- Left of two uprights that carry a lathe loader's beam; 60 a year.
- Datum: centre of the post's foot. Foot plate at 0, 70 wide, with a 40 mm cable way 18 in front of centre; supply cables rise from it inside the post. Head plate's underside at 1,078.
- Two cross members join the right side, centred at 385 and 930.
- A control box lies against a plane 50 behind centre: M6 fixings at 540 and 820, a 40 mm cable passage at 470.
- A fence meets a plane 50 in front: M5 screws 18 left of centre at 260 and 430. A 5 mm cable enters 7 right of centre at 287.
- Worst load, when the carriage hits its end stop: 4.5 kN sideways and 14.6 kN along the post.
- Coolant mist.

The post is a column, a frame member and a cable duct, so I take a closed tube: 70 x 100 x 5 in S235, sawn to 1,078 and welded. Its 100 depth puts both faces on the planes of box and fence, and the 60 x 90 inside clears the cable way.

The foot plate is narrow and may give like a hinge. Then 4.5 kN x 0.385 m = 1,730 N m bends the post at the lower cross member, or 51 MPa; the end load adds 9. Strength would allow a thinner wall, but 5 mm also gives the fence's M5 screws a full thread without nuts.

Nobody can reach inside to hold a nut for the box, so its two M6 fixings get 9 mm holes for blind rivet nuts. The cable passage is 40, and the fence's cable gets 8.5, which leaves room for a grommet. All holes are drilled in one wall only. Powder coat follows welding.

The part in CadQuery (millimetres):

```python
"""Left post."""

import cadquery as cq

RIVET_NUT_D = 9
LEAD_HOLE = 8.5
CABINET_W = 820
DECK_Z = 745
TUBE = 70
LEG_X = (CABINET_W - TUBE) / 2
POST, POST_WALL, POST_R = (70, 100), 5, 8  # wall
POST_FOOT_T = 15
CABLE_WAY_D = 40
HEAD_Z = 1838
POST_Z = DECK_Z + POST_FOOT_T
BOX_Z = 1415
BOX_FIXINGS, BOX_INLETS = (-115, 165), (-185,)  # heights from the box's middle
FENCE_INSET = 17
FENCE_POST_Z = (275, 445)
FENCE_SCREW_X = CABINET_W / 2 - FENCE_INSET
FENCE_BUTTON, FENCE_LEAD_X = (0, 75, 302), -368  # a stop button in the left fence, beside the tray's opening, and its lead's way into the post


def holes(y, points, d, depth):
    """Plain holes that start at y and run to the front, or to the back if depth is negative."""
    return cq.Workplane("XZ", origin=(0, y, 0)).pushPoints(points).circle(d / 2).extrude(depth)


def on_post(points):
    """Points (x, z) of the cabinet, from the left post's foot."""
    return [(x + LEG_X, z - POST_Z) for x, z in points]


def bar(width, height, radius):
    return (
        cq.Workplane("XY")
        .rect(width, height)
        .extrude(HEAD_Z - POST_Z)
        .edges("|Z")
        .fillet(radius)
    )


FENCE_POST_HOLES = [(-FENCE_SCREW_X, DECK_Z + z) for z in FENCE_POST_Z]
FENCE_LEAD = (FENCE_LEAD_X, DECK_Z + FENCE_BUTTON[2])

BACK_Y, FRONT_Y = POST[1] / 2, -POST[1] / 2

result = (
    bar(*POST, POST_R)
    .cut(bar(POST[0] - 2 * POST_WALL, POST[1] - 2 * POST_WALL, POST_R - POST_WALL))
    .cut(holes(BACK_Y, on_post([(-LEG_X, BOX_Z + z) for z in BOX_FIXINGS]), RIVET_NUT_D, POST_WALL))
    .cut(holes(BACK_Y, on_post([(-LEG_X, BOX_Z + z) for z in BOX_INLETS]), CABLE_WAY_D, POST_WALL))
    .cut(holes(FRONT_Y, on_post(FENCE_POST_HOLES), 5, -POST_WALL))
    .cut(holes(FRONT_Y, on_post([FENCE_LEAD]), LEAD_HOLE, -POST_WALL))
)
```
